This plate closes the cable window in a robot's iron base and carries its sockets. Positions are X, Y in mm from the window's centre, seen from outside.

- Base: recess 324 x 94 with corners of 8, window 280 x 58 in its floor, M6 threads at (±147, ±36) and (0, ±37).
- Power socket at (-70, 0): body 107 x 34, flange 140 x 43, holes of 4.5 at ±65, ±16 from its middle.
- Data socket at (22, 0): body 27 round, flange 40 square, holes of 4.5 at ±15.5, ±15.5.
- Circuit board: four M3 studs, 4 long, at (100 ±32, ±20).
- Board cover: holes of 4.5 at (94, ±36).
- Grommet for a 7 mm hole at (55, -16).

The room behind holds 400 V, so nothing loose may fall into it. Plugs are pulled by hand, in dust and oil mist. We need 300 a year.

Everything here lies in one plane, so a flat laser-cut plate of S235 does the job, zinc-plated against rust. It measures 310 x 88 with corners of 8. That leaves 7 mm at each end of the recess and 3 above and below, and it overlaps the window by 15 all round.

The sockets, the board and its cover are all fixed from outside. Nuts behind the plate could drop into the 400 V room, so I tap the plate itself: ten M4 and four M3 threads. This sets the thickness. At 4.76 mm an M4 thread has 4.76 / 0.7 = 6.8 turns, and the 4 mm studs of the board stay inside the plate.

The cut-outs are 108 x 35 and 28 round, which gives each socket body 0.5 mm on every side. Six holes of 6.6 take the M6 screws into the base.

The model, in build123d:

```python
"""Connector plate."""

import math
from typing import NamedTuple
from build123d import *

def both(points):
    """Points and their mirror images about the first axis."""
    return [*points, *((a, -b, *rest) for a, b, *rest in reversed(points))]


def behind(x, y=0, z=0):
    return Plane((x, y, z), (0, 1, 0), (-1, 0, 0))


def above(z, x=0, y=0):
    return Plane((x, y, z), (1, 0, 0), (0, 0, 1))


def flipped(face):
    return Plane(face.origin, face.x_dir, -face.z_dir)


STOCK = 3  # left on a casting where it is machined
EDGE_BREAK = 0.5  # chamfer on the cut edges that a hand meets
DRILL_POINT = 140


class Thread(NamedTuple):
    pitch: float
    tap_drill: float
    clearance: float
    head: float
    key: float
    counterbore: float


METRIC = {  # ISO 261 coarse threads, ISO 273 holes, ISO 4762 heads
    3: Thread(0.5, 2.5, 3.4, 5.5, 2.5, 6.5),
    4: Thread(0.7, 3.3, 4.5, 7, 3, 8),
    6: Thread(1, 5, 6.6, 10, 5, 11),
    8: Thread(1.25, 6.8, 9, 13, 6, 14),
    10: Thread(1.5, 8.5, 11, 16, 8, 18),
    12: Thread(1.75, 10.2, 13.5, 18, 10, 20),
    16: Thread(2, 14, 17.5, 24, 14, 26),
}


class Holes(NamedTuple):
    """Drilled holes in a face. They may be tapped, reamed, flat-bottomed or counterbored (sink: diameter, depth)."""

    on: Plane
    spots: list
    d: float
    depth: float
    through: bool = False
    tap: float = 0
    tap_depth: float = 0
    pitch: float = 0
    ream: bool = False
    flat: bool = False
    sink: tuple = ()

    def mouths(self, depth=0):
        """Its edges in a face that lies so far below its own."""
        return Mouths(self.on.offset(-depth), self.spots, self.sink[0] if self.sink else self.tap or self.d)

    def exits(self):
        """Its edges where it comes through."""
        return Mouths(flipped(self.on.offset(-self.depth)), [(x, -y) for x, y in self.spots], self.tap or self.d)


def tapped(on, spots, size, depth, through=False, pitch=0):
    """Tapped holes; a blind one is drilled three pitches deeper than its thread."""
    drill, pitch = (size - pitch, pitch) if pitch else (METRIC[size].tap_drill, METRIC[size].pitch)
    return Holes(on, spots, drill, depth if through else depth + 3 * pitch, through, size, depth, pitch)


class Bore(NamedTuple):
    """A round seat or face milled into a casting: cored is the diameter that is open already, stock stands above the face."""

    on: Plane
    d: float
    depth: float = 0
    cored: float = 0
    stock: float = 0
    lead: float = 0


class Land(NamedTuple):
    """A ring machined on the back of a flange, for the heads of its screws."""

    on: Plane
    inner: float
    outer: float
    stock: float = STOCK


class Rim(NamedTuple):
    """The broken edge round a machined boss or flange."""

    on: Plane
    d: float


class Mouths(NamedTuple):
    """The broken edges of holes in a face."""

    on: Plane
    spots: list
    d: float


class Bolts(NamedTuple):
    """Socket cap screws whose heads bear on a face, and the holes that they need. grip is the clamped thickness."""

    size: int
    length: float
    head: Plane
    spots: list
    grip: float

    def clear(self, sunk=0):
        thread = METRIC[self.size]
        return Holes(self.head.offset(sunk), self.spots, thread.clearance, self.grip + sunk, True, sink=(thread.counterbore, sunk) if sunk else ())

    def tapped(self, through=0):
        depth = through or math.ceil(self.length - self.grip + 1.5 * METRIC[self.size].pitch)
        return tapped(self.head.offset(-self.grip), self.spots, self.size, depth, bool(through))

    def seen_from(self, face):
        """The same screws in the coordinates of a piece that stands on that face."""
        return self._replace(head=Plane(face.location.inverse() * self.head.location))

    def places(self):
        return [self.head.location * Pos(*spot) for spot in self.spots]


def outline(corners, on=Plane.XY):
    """A sketch of a polygon; a corner's third number rounds it."""
    with BuildSketch(on) as sketch:
        with BuildLine():
            Polyline([corner[:2] for corner in corners], close=True)
        make_face()
        for x, y, radius in (corner for corner in corners if len(corner) == 3):
            fillet(sketch.vertices().sort_by_distance((x, y, 0))[0], radius)
    return sketch.sketch


def half_section(corners, on=Plane.XY):
    """A sketch of (radius, height) corners, to revolve about the normal of a face."""
    return outline(corners, Plane(on.origin, on.x_dir, -on.y_dir))


def normal(face):
    return Axis(face.origin, face.z_dir)


def hole_tool(holes):
    radius, entry = holes.d / 2, 0.5
    corners = [(0, entry)]
    if holes.sink:
        corners += [(holes.sink[0] / 2, entry), (holes.sink[0] / 2, -holes.sink[1]), (radius, -holes.sink[1])]
    elif holes.tap and not holes.through:
        corners += [(holes.tap / 2, entry), (holes.tap / 2, -holes.tap_depth), (radius, -holes.tap_depth)]
    else:
        radius = (holes.tap or holes.d) / 2
        corners += [(radius, entry)]
    floor = holes.depth + entry * holes.through
    point = 0 if holes.through or holes.flat else radius / math.tan(math.radians(DRILL_POINT / 2))
    with BuildPart() as tool:
        revolve(half_section(corners + [(radius, -floor), (0, -floor - point)]), Axis.Z)
    return tool.part


def bore_tool(bore):
    radius, top = bore.d / 2, bore.stock + 1
    mouth = [(radius + bore.lead, top), (radius + bore.lead, 0), (radius, -bore.lead)] if bore.lead else [(radius, top)]
    with BuildPart() as tool:
        revolve(half_section([(0, top), *mouth, (radius, -bore.depth), (0, -bore.depth)]), Axis.Z)
    return tool.part


def break_tool(d, way):
    """A ring that chamfers a round edge: way is 1 round a boss, and -1 in a hole."""
    radius, over = d / 2, 0.5
    corners = [(radius - way * (EDGE_BREAK + over), over), (radius + way * over, over), (radius + way * over, -EDGE_BREAK - over)]
    with BuildPart() as tool:
        revolve(half_section(corners), Axis.Z)
    return tool.part


def machine(*features):
    """Cuts faces, seats, holes and chamfers out of the part that is being built."""
    for feature in features:
        if isinstance(feature, Holes):
            with Locations(*(feature.on.location * Pos(*spot) for spot in feature.spots)):
                add(hole_tool(feature), mode=Mode.SUBTRACT)
        elif isinstance(feature, Bore):
            with Locations(feature.on):
                add(bore_tool(feature), mode=Mode.SUBTRACT)
        elif isinstance(feature, Rim):
            with Locations(feature.on):
                add(break_tool(feature.d, 1), mode=Mode.SUBTRACT)
        elif isinstance(feature, Mouths):
            with Locations(*(feature.on.location * Pos(*spot) for spot in feature.spots)):
                add(break_tool(feature.d, -1), mode=Mode.SUBTRACT)
        elif isinstance(feature, Land):
            inner, outer = feature.inner / 2, feature.outer / 2
            revolve(half_section([(inner, 0), (outer, 0), (outer, feature.stock + 1), (inner, feature.stock + 1)], feature.on), normal(feature.on), mode=Mode.SUBTRACT)
        else:
            with Locations(feature.on.location * Pos(*feature.low)):
                Box(feature.high[0] - feature.low[0], feature.high[1] - feature.low[1], feature.stock + 1, align=Align.MIN, mode=Mode.SUBTRACT)


PANEL_X = -290
PANEL_Z = 77
PANEL = behind(PANEL_X, 0, PANEL_Z)  # connector plate, its sockets and the battery board
PANEL_SIZE, PANEL_CORNER, PANEL_T = (310, 88), 8, 4.76
PANEL_BOLTS = Bolts(6, 12, PANEL.offset(PANEL_T), both([(-147, 36), (0, 37), (147, 36)]), PANEL_T)
POWER_SOCKET_AT = -70
POWER_CUTOUT = (108, 35)
DATA_SOCKET_AT = 22
DATA_CUTOUT = 28
POWER_SOCKET_BOLTS = Bolts(4, 8, PANEL.offset(PANEL_T + 4), [(POWER_SOCKET_AT + x, y) for x, y in both([(-65, 16), (65, 16)])], 4)
DATA_SOCKET_BOLTS = Bolts(4, 8, PANEL.offset(PANEL_T + 4), [(DATA_SOCKET_AT + x, y) for x, y in both([(-15.5, 15.5), (15.5, 15.5)])], 4)
BOARD_T = 1.6
BOARD_AT = 100
STANDOFF_H = 8
BOARD = behind(PANEL_X - PANEL_T - STANDOFF_H, BOARD_AT, PANEL_Z)  # outside the plate, so that the cell is changed with the 400 V room shut
BOARD_BOLTS = Bolts(3, 6, BOARD.offset(BOARD_T), both([(-32, 20), (32, 20)]), BOARD_T)
BOARD_SOCKET = (-21, -16)  # the header for the back-up lead
GROMMET_AT = (55, BOARD_SOCKET[1])
GROMMET = (7, 10, 7.8, 1.5)
BATTERY_COVER_AT = 94
BATTERY_COVER_FACE = behind(PANEL_X - PANEL_T, BATTERY_COVER_AT, PANEL_Z)
BATTERY_COVER_BOLTS = Bolts(4, 8, BATTERY_COVER_FACE.offset(4), both([(0, 36)]), 4)
PANEL_TAPPED = [
    tapped(above(PANEL_T), POWER_SOCKET_BOLTS.spots + DATA_SOCKET_BOLTS.spots + [(BATTERY_COVER_AT + x, y) for x, y in BATTERY_COVER_BOLTS.spots], 4, PANEL_T, True),
    tapped(above(PANEL_T), [(BOARD_AT + x, y) for x, y in BOARD_BOLTS.spots], 3, PANEL_T, True),
]


def pierce(*bolt_sets):
    for bolts in bolt_sets:
        with Locations(*bolts.spots):
            Circle(METRIC[bolts.size].clearance / 2, mode=Mode.SUBTRACT)


def connector_plate_blank():
    with BuildSketch() as blank:
        RectangleRounded(*PANEL_SIZE, PANEL_CORNER)
        with Locations((POWER_SOCKET_AT, 0)):
            RectangleRounded(*POWER_CUTOUT, 3, mode=Mode.SUBTRACT)
        with Locations((DATA_SOCKET_AT, 0)):
            Circle(DATA_CUTOUT / 2, mode=Mode.SUBTRACT)
        with Locations(GROMMET_AT):
            Circle(GROMMET[0] / 2, mode=Mode.SUBTRACT)
        pierce(PANEL_BOLTS)
    return blank.sketch


with BuildPart() as plate:
    extrude(connector_plate_blank(), PANEL_T)
    machine(*PANEL_TAPPED)

result = plate.part
```
